An aluminium runway hangs below a steel beam at several points. This cross-piece lies under the beam and carries one hanger.

- The beam's lower flange is 100 mm wide and may not be drilled, so that hangers can be set anywhere along it.
- On each side a clamp grips the flange. Its M12 bolt passes the cross-piece 64 mm from the beam's centre line, and its heel stands on the cross-piece 80 to 88 mm out.
- One M12 bolt hangs the runway from the middle. Its head has to sit between cross-piece and beam.
- That bolt pulls down with up to 3.5 kN, when the load snags.
- 1200 a year, for indoor use.

A bolt head under the beam calls for a hollow, and the clamps call for a stiff bar. A channel with its open side up gives both. Its two flanges bear on the beam and on the clamps' heels, and the M12 head, 7.5 mm high, has 20 mm of room inside.

The section is 50 x 25 x 5 mm. Between clamp bolts 128 mm apart, 3.5 kN gives 3500 x 128/4 = 112 N m. At the middle hole, where the section is weakest, that is about 81 MPa at the flange tips.

The piece is sawn from S235 channel to 200 mm, which leaves 12 mm beyond the heels. Three 13.5 mm holes in the web, at -64, 0 and 64 mm, are the only machining. Zinc plating protects the inside, which a brush would hardly reach.

CAD program (build123d, mm):

```python
"""Hanger channel."""

from collections import namedtuple
from build123d import *

Z = Vector(0, 0, 1)
PITCH = {3: 0.5, 4: 0.7, 5: 0.8, 6: 1, 8: 1.25, 10: 1.5, 12: 1.75, 16: 2}  # ISO 261 coarse
CLEAR = {3: 3.4, 4: 4.5, 5: 5.5, 6: 6.6, 8: 9, 10: 11, 12: 13.5, 16: 17.5}  # ISO 273 medium
Bore = namedtuple("Bore", "at along d depth kind blind pitch sink")


def bores(kind, d, depth, along, places, blind=False, pitch=None, sink=0):
    """Like holes that are drilled, reamed or tapped from their mouths at places."""
    return [Bore(Vector(p), along, d, depth, kind, blind, pitch or PITCH.get(d), sink) for p in places]


CHANNEL_L, CHANNEL_W, CHANNEL_H, CHANNEL_T = 200, 50, 25, 5
CLAW_BOLT = 64
CHANNEL_HOLES = bores("drill", CLEAR[12], CHANNEL_T, Z, [(x, 0, 0) for x in (-CLAW_BOLT, 0, CLAW_BOLT)])
LOW = (Align.CENTER, Align.CENTER, Align.MIN)


def block(length, width, height, at=(0, 0, 0), mode=Mode.ADD):
    with Locations(at):
        Box(length, width, height, align=LOW, mode=mode)


def boss(d, height, at=(0, 0, 0), way=Z, mode=Mode.ADD):
    with Locations(Plane(at, z_dir=way)):
        Cylinder(d / 2, height, align=LOW, mode=mode)


def pocket(d, depth, at=(0, 0, 0), way=Z):
    boss(d, depth, at, way, Mode.SUBTRACT)


def pilot(hole):
    """Diameter and depth of the drill that starts a hole."""
    if hole.kind == "tap":
        return round(hole.d - hole.pitch, 1), hole.depth + 3 * hole.pitch
    return (round(hole.d - 0.2, 1), hole.depth + 1) if hole.kind == "ream" else (hole.d, hole.depth)


def drill(holes):
    for hole in holes:
        pocket(hole.d, hole.depth, hole.at, hole.along)
        if hole.blind:
            d, depth = pilot(hole) if hole.kind == "tap" else (hole.d, hole.depth)
            pocket(d, depth, hole.at, hole.along)
            with Locations(Plane(hole.at + hole.along * depth, z_dir=hole.along)):
                Cone(d / 2, 0, 0.3 * d, align=LOW, mode=Mode.SUBTRACT)
        if hole.sink:
            with Locations(Plane(hole.at, z_dir=hole.along)):
                Cone(hole.sink / 2, 0, hole.sink / 2, align=LOW, mode=Mode.SUBTRACT)


with BuildPart() as channel:
    block(CHANNEL_L, CHANNEL_W, CHANNEL_H)
    block(CHANNEL_L, CHANNEL_W - 2 * CHANNEL_T, CHANNEL_H, (0, 0, CHANNEL_T), Mode.SUBTRACT)
    drill(CHANNEL_HOLES)

result = channel.part
```
